- One of several long strips that together form the clamping table of a wet stone engraving machine, 2620 mm long.
- Each long edge forms half of a T-slot with the next strip. Slot middles are 197 mm apart; slots are 14 wide, for M10 T-bolts.
- Seven flat supports, 40 wide, cross underneath at 0, 425, 850 and 1275 mm to each side of mid-length. At each one an M8 screw goes down through the middle of every slot, into a thread below.
- A 5 mm facing board is glued on top, at most 40 mm above the supports.
- Stone loads it with about 6.6 kPa. Slurry must not fall straight through the slots.
- 720 pieces a year, for both halves of the table.

At 720 strips of 2.62 m, almost 1.9 km a year, a die of our own makes sense, and it puts the T-slots in at no machining. The section is 30 high in 6063-T6, with a 5 mm skin on five 4 mm ribs. The bays between the ribs are open below, so the die needs no mandrel.

Each edge has a 5 mm lip over a slot room 24 wide. Below it a 3 mm floor reaches 11.5 past the slot's middle. One edge has its floor at the bottom and the other 3 mm higher, so neighbours lap and close the slot. The same section serves the other half of the table, turned end for end.

The only machining is sawing and fourteen 9 mm holes, in the floors over the supports. One M8 screw there clamps two strips, and its 13 mm head drops in through the 14 mm slot.

The part in build123d (millimetres):

```python
"""Table strip."""

from build123d import *

UP, DOWN, RIGHT, LEFT, BACK, FRONT = (Vector(*v) for v in ((0, 0, 1), (0, 0, -1), (1, 0, 0), (-1, 0, 0), (0, 1, 0), (0, -1, 0)))
SIDES = (-1, 1)
CLEAR = {3: 3.4, 4: 4.5, 5: 5.5, 6: 6.6, 8: 9, 12: 13.5}
END_BAR_Y = (237, 2990)
TROUGH_GAP = 6
TROUGH_Y = (END_BAR_Y[0] + TROUGH_GAP, END_BAR_Y[1] - TROUGH_GAP)
BEARER_PITCH, BEARER_FIRST, BEARERS = 425, 67, 7
BEARER_Y = [TROUGH_Y[0] + BEARER_FIRST + k * BEARER_PITCH for k in range(BEARERS)]
TABLE_L = 2620
TABLE_Y = sum(BEARER_Y) / BEARERS - TABLE_L / 2  # T-bolts drop into the 30 mm ahead of it
STRIP_PITCH = 197
STRIP_H = 30
SLOT, SLOT_ROOM = 14, 24  # T-slot 14 for M10 T-bolts
STRIP_SKIN, STRIP_WEB, STRIP_LAP = 5, 4, 3
LOW = (Align.CENTER, Align.CENTER, Align.MIN)


def pose(at=(0, 0, 0), z=UP, x=None):
    """A place whose own z and x lie along the given directions."""
    z = Vector(z)
    return Plane(Vector(*at), Vector(x) if x is not None else (BACK if abs(z.X) > 0.9 else RIGHT), z).location


def rods(d, length, points, way=UP, mode=Mode.ADD):
    with Locations(*[pose(p, way) for p in points]):
        Cylinder(d / 2, length, align=LOW, mode=mode)


def holes(d, depth, points, way=DOWN):
    """Holes from the points along way; a thread that goes through is a hole of its major diameter."""
    rods(d, depth, points, way, Mode.SUBTRACT)


def outline(points, radius=0):
    with BuildSketch() as flat:
        with BuildLine():
            Polyline(*points, close=True)
        make_face()
        if radius:
            fillet(flat.vertices(), radius)
    return flat.sketch


def length_of(section, length):
    """A section drawn along x, half to each side."""
    extrude(Plane.YZ * section, amount=length / 2, both=True, dir=RIGHT)


def half_slot(x, way, top, over):
    """The edge of a strip at a T-slot whose middle is at x, from the top down. Its floor laps over or under its neighbour's."""
    tip, low = 1 - SLOT_ROOM, STRIP_LAP * over
    floor = [(SLOT_ROOM, low + STRIP_LAP), (tip, low + STRIP_LAP), (tip, low)] + ([(SLOT_ROOM, low), (SLOT_ROOM, 0)] if over else [])
    return [(x - way * a / 2, z) for a, z in [(SLOT, top), (SLOT, STRIP_H - STRIP_SKIN), (SLOT_ROOM, STRIP_H - STRIP_SKIN)] + floor]


def strip_section(pitch, bays, over):
    """The edge toward -y is the one nearer to the table's middle."""
    room = (pitch - SLOT_ROOM - STRIP_WEB) / bays
    with BuildSketch() as section:
        add(outline(half_slot(pitch / 2, 1, STRIP_H, False) + half_slot(-pitch / 2, -1, STRIP_H, over)[::-1]))
        with GridLocations(room, 1, bays, 1):
            Rectangle(room - STRIP_WEB, STRIP_H - STRIP_SKIN, align=(Align.CENTER, Align.MIN), mode=Mode.SUBTRACT)
    return section.sketch


section = strip_section(STRIP_PITCH, 4, True)
slots = [s * STRIP_PITCH / 2 for s in SIDES]

with BuildPart() as part:
    length_of(section, TABLE_L)
    holes(CLEAR[8], 2 * STRIP_LAP, [(y - TABLE_Y - TABLE_L / 2, slot, 0) for y in BEARER_Y for slot in slots], UP)

result = part.part
```
